A plastic hand lever on a hinged lid needs a stiff core that first frees the lid's latch and then lifts the lid; we build 2,400 lids a year. Take the lever's pivot as origin, y forward and z up: 7 mm bushes, 3 mm long, stand outward from lugs whose outer faces are at x = ±45.5; the lever's two screw bosses rest 31 mm up, at x = ±25, y = 21; the latch's crossbar has its underside at z = 6, from y = 32 to 46, and must rise 8 mm; and the lid's frame has its underside at z = 17, from y = 10 forward, and should stop the lever after 12 degrees. The lid's cover lies between, top at z = 23.5, open only behind y = 9, and a hand may pull up with 50 N at y = 142.

The lever sits above the lid's cover and the latch below it, so the core is a U: a top plate that carries the lever and two arms that go down behind the cover's edge. It is laser-cut from 2 mm S355, bent and coated.

Each arm turns on its bush in a 7.4 mm hole, with 0.5 mm of side play to the lug. Below the cover it runs forward to a tip at y = 39 that touches the crossbar. Turning 12 degrees lifts that tip by 8 mm. A corner on the same arm then meets the lid's frame, so further pull raises the lid, and the cut outline alone sets the sequence.

Each arm takes 50 x 142 / 2 = 3,550 N mm. That bends its 14 mm wide upright strip to 54 MPa, and twists the 35 mm deep top plate to 3 x 3,550 / (35 x 2²) = 76 MPa of shear, both far below yield.

The part in build123d (millimetres):

```python
"""Lever yoke. The origin lies 68 mm forward of the lever's pivot and 182 mm below it."""

import math
from build123d import *

STEEL = 2


def pair(a, b):
    return [(-a, b), (a, b)]


CHANNEL_Z = 205.5
LID_FRAME_Z = 199
PLAY = 0.5
LEVER_SCREWS = pair(25, -47)
LEVER_AT = (-68, 182)
LEVER_SWING = 12
YOKE_W = 48
YOKE_Z = 211
LATCH_TOP = 190
CUT, KEEP = Mode.SUBTRACT, Mode.INTERSECT
STANDING = (Align.CENTER, Align.CENTER, Align.MIN)


def at_x(x):
    """Sketch plane in y and z; it extrudes toward +x."""
    return Plane.YZ.offset(x)


def at_y(y):
    """Sketch plane in x and z; it extrudes toward -y."""
    return Plane.XZ.offset(-y)


def at_z(z):
    return Plane.XY.offset(z)


def turned(point, centre, angle):
    """A point given from a centre, swung about that centre."""
    swung = Vector(point).rotate(Axis.Z, angle)
    return centre[0] + swung.X, centre[1] + swung.Y


def mirrored(half):
    """A symmetric run of points from its right half."""
    return [(-a, b) for a, b in reversed(half)] + half


def profile(plane, points, depth, r=0, taper=0, both=False, mode=Mode.ADD):
    """Sketches a polygon, with corners of radius r, and extrudes it."""
    with BuildSketch(plane) as sketch:
        Polygon(*points, align=None)
        if r:
            fillet(sketch.vertices(), r)
    extrude(sketch.sketch, depth, dir=plane.z_dir, taper=taper, both=both, mode=mode)


def posts(plane, points, d, depth, taper=0, mode=Mode.ADD):
    """Round bosses that stand on a plane and narrow away from it."""
    tip = d / 2 - abs(depth) * math.tan(math.radians(taper))
    with Locations(*[plane.location * Pos(*p) * Rot(180 * (depth < 0), 0, 0) for p in points]):
        if taper:
            Cone(d / 2, tip, abs(depth), align=STANDING, mode=mode)
        else:
            Cylinder(d / 2, abs(depth), align=STANDING, mode=mode)


def holes(plane, points, d, depth, taper=0):
    posts(plane, points, d, depth, taper, CUT)


def bent(plane, middle, t, width, radius=None, both=False):
    """Sheet of thickness t, bent along its middle line with an inside radius of t."""
    with BuildSketch(plane) as section:
        with BuildLine():
            path = FilletPolyline(*middle, radius=(radius or t) + t / 2, mode=Mode.PRIVATE)
            faces = [path.wire().offset_2d(t / 2, side=side, closed=False) for side in (Side.LEFT, Side.RIGHT)]
            add(faces)
            for end in (middle[0], middle[-1]):
                Line(*[face.vertices().sort_by_distance(end)[0] for face in faces])
        make_face()
    extrude(section.sketch, width, dir=plane.z_dir, both=both)


side, mid, y = YOKE_W - STEEL / 2, YOKE_Z + STEEL / 2, LEVER_AT[0]
stop = turned((17, LID_FRAME_Z - LEVER_AT[1]), LEVER_AT, -LEVER_SWING)  # meets the lid frame once the latch is free
with BuildPart() as yoke:
    bent(at_y(-20), mirrored([(side, mid), (side, 170)]), STEEL, 60)
    profile(at_x(0), [(y - 7, 214), (-40, 214), (-40, CHANNEL_Z + PLAY), (y + 7, CHANNEL_Z + PLAY), (y + 7, 192), stop, (-42, 185), (-33, 185), (-29, LATCH_TOP - STEEL),
                      (-26, 185), (-26, 181.5), (y + 7, 175), (y - 7, 175)], 50, both=True, mode=KEEP)  # the arms lift the latch's tail
    holes(at_x(-50), [LEVER_AT], 7.4, 100)
    holes(at_z(YOKE_Z), LEVER_SCREWS, 3.8, STEEL)

result = yoke.part
```
